- Six indicator lamps sit deep inside a remote control. Their light has to show at its top face, through one clear cover.
- Datum: middle of the front edge of the recess's floor in the housing; y back, z up.
- Recess: floor 27 mm wide at the front, widening to 40.5 at y 17.7; open at the rear, where the housing ends at y 20.
- Lamps: at x ±3.4 and ±10.2, y 11.2, and at x ±3.4, y 4.8, on a circuit board whose face is at z −13.6. Keep 2 mm free above the board.
- The recess's floor has a 2.6 mm hole over each lamp.
- Touched by fingers, no other load.
- 20,000 a year.

Light must cross more than 11 mm from the lamps to the face. Separate light pipes would be six small pieces to place by hand, so I mould them with the cover in clear PC.

Each pipe is 2.4 mm across at the cover and 2.0 at its end. This taper of about 1° lets it leave the mould, and it passes the 2.6 mm hole with 0.1 mm all round. The pipes end at z −11.4, which is 2.2 mm above the board.

The cover is 1.4 mm thick and follows the recess: 26 mm wide at the front and 40 at the rear, with a small gap at the sides for glue. Over each lamp a shallow pocket, 3.4 × 3.0 × 0.3 mm, marks where the light appears.

It is parted at the underside and gated at the rear edge, which touches no wall, so the gate's mark can't hold the panel off its seat.

The model, in build123d:

```python
"""Lamp panel, in the remote's own frame: the brief's datum lies at x 0, y 8.8, z -3.6 here."""

from build123d import *

DRAFT = 1.0
DOWN = (Align.CENTER, Align.CENTER, Align.MAX)
CUT = Mode.SUBTRACT
PANEL_FRONT, PANEL_REAR, PANEL_Z, PANEL_T = 9.0, 26.5, -3.6, 1.4
LAMPS = [(x, 20.0) for x in (-10.2, -3.4, 3.4, 10.2)] + [(x, 13.6) for x in (-3.4, 3.4)]
RADIO_Z = -17.2


def turned(*profile):
    """A solid of revolution about z from (radius, z) corners."""
    with BuildPart() as solid:
        with BuildSketch(Plane.XZ):
            Polygon(*profile, align=None)
        revolve(axis=Axis.Z)
    return solid.part


def tapered(outline, z0, z1, draft=DRAFT):
    """An outline raised or sunk from z0 to z1, narrowing by the draft."""
    with BuildPart() as solid:
        with BuildSketch(Plane((0, 0, 0), (1, 0, 0), (0, 0, 1))):
            add(outline)
        extrude(amount=abs(z1 - z0), taper=draft)
    return (solid.part if z1 > z0 else solid.part.mirror(Plane.XY)).moved(Pos(0, 0, z0))


def figure(corners, r=0.0):
    with BuildSketch() as outline:
        Polygon(*corners, align=None)
        if r:
            fillet(outline.vertices(), r)
    face = outline.sketch.face()
    return face if face.normal_at().Z > 0 else -face


def both_sides(half):
    """A symmetric outline's corners from those of its +x half."""
    return [*half, *((-x, y) for x, y in reversed(half))]


def panel_outline(gap, rear=PANEL_REAR):
    flare = 0.4
    return figure(both_sides([(13 + gap, PANEL_FRONT - gap), (13 + gap + flare * (rear - PANEL_FRONT), rear)]), 2 + gap)


with BuildPart() as panel:
    add(tapered(panel_outline(0), PANEL_Z, PANEL_Z + PANEL_T, 0))
    with Locations([(x, y, PANEL_Z + PANEL_T) for x, y in LAMPS]):
        Box(3.4, 3.0, 0.3, align=DOWN, mode=CUT)
    # light pipes
    with Locations(LAMPS):
        add(turned((0, RADIO_Z + 2.2), (1.0, RADIO_Z + 2.2), (1.2, PANEL_Z), (0, PANEL_Z)))

result = panel.part
```
